- Soft mount between a servo's tab and the car, against engine vibration and jumps. Datum: the hole's axis, at half the tab's thickness.
- Tab: 4 mm thick, hole 5.2 mm, with a 3.4 mm slot from the hole to the tab's end, through which the mount is pushed in.
- Ribs on the tab's upper face leave 4.8 mm on one side of the axis and 4.4 mm on the other; the servo's body is 4.7 mm away.
- A metal eyelet of 3.5 mm goes through it, 6.2 mm long under its 5.4 mm rim. A screw flange of 6.2 mm bears on the other end.
- Worst load at stall: about 110 N sideways and 185 N along the axis.
- Splashed petrol and oil.
- Four per servo: 80,000 a year.

NBR stands petrol and oil. The piece is one moulding: two pads joined by a round waist.

The waist is 5.4 mm, slightly over the hole's 5.2, so it sits without rattle and is caught behind the narrower slot. The pads are 7 x 8.4 mm and 1.3 mm thick; the longer side fills the space between the ribs with at least 0.2 mm free.

Free height is 4 + 2 x 1.3 = 6.6 mm, against an eyelet of 6.2. Tightening the screw squeezes the rubber by 0.4 mm and then stops on metal, so every mount gets the same preload. The 3.2 mm bore grips the 3.5 mm eyelet.

Over the whole ring of rubber under the screw's flange, the worst axial load is about 9 MPa, or 14 MPa at the eyelet's smaller rim. But the tab backs only the rubber outside its 5.2 mm hole. Under the flange that is a ring 0.5 mm wide, at most 9 mm², which gets over 20 MPa. At the rim it is barely 0.1 mm wide, and the load shears the pad round the hole instead: 185 / (3.14 x 5.2 x 1.3) is nearly 9 MPa, and more beside the slot. The rubber will give noticeably there and may be cut, and its life at that load is to be tested.

The model, in FreeCAD:

```python
"""Tab grommet. Two oblong pads and a round waist; z = 0 is the middle of the tab."""

import FreeCAD as App
import Part
from FreeCAD import Vector

TAB_T = 4.0
KEYHOLE_D = 5.2
GROMMET_L, GROMMET_W, GROMMET_T, GROMMET_BORE = 7.0, 8.4, 1.3, 3.2
SQUEEZE = 0.4  # of the grommets, as fitted

top = TAB_T / 2 + GROMMET_T

pad = Part.makeBox(GROMMET_L, GROMMET_W, GROMMET_T, Vector(-GROMMET_L / 2, -GROMMET_W / 2, TAB_T / 2))
pad = pad.makeFillet(0.5, [e for e in pad.Edges if abs(e.Vertexes[0].Z - e.Vertexes[-1].Z) > GROMMET_T / 2])
pad = pad.makeFillet(0.4, [e for e in pad.Edges if abs(e.CenterOfMass.z - top) < 1e-4])
lower_pad = pad.rotated(Vector(0, 0, 0), Vector(1, 0, 0), 180)

waist = Part.makeCylinder((KEYHOLE_D + SQUEEZE / 2) / 2, TAB_T, Vector(0, 0, -TAB_T / 2))
bore = Part.makeCylinder(GROMMET_BORE / 2, TAB_T + 2 * GROMMET_T, Vector(0, 0, -top))

grommet = waist.multiFuse([pad, lower_pad]).removeSplitter()
grommet = grommet.cut(bore)

result = grommet
Part.show(result)
```
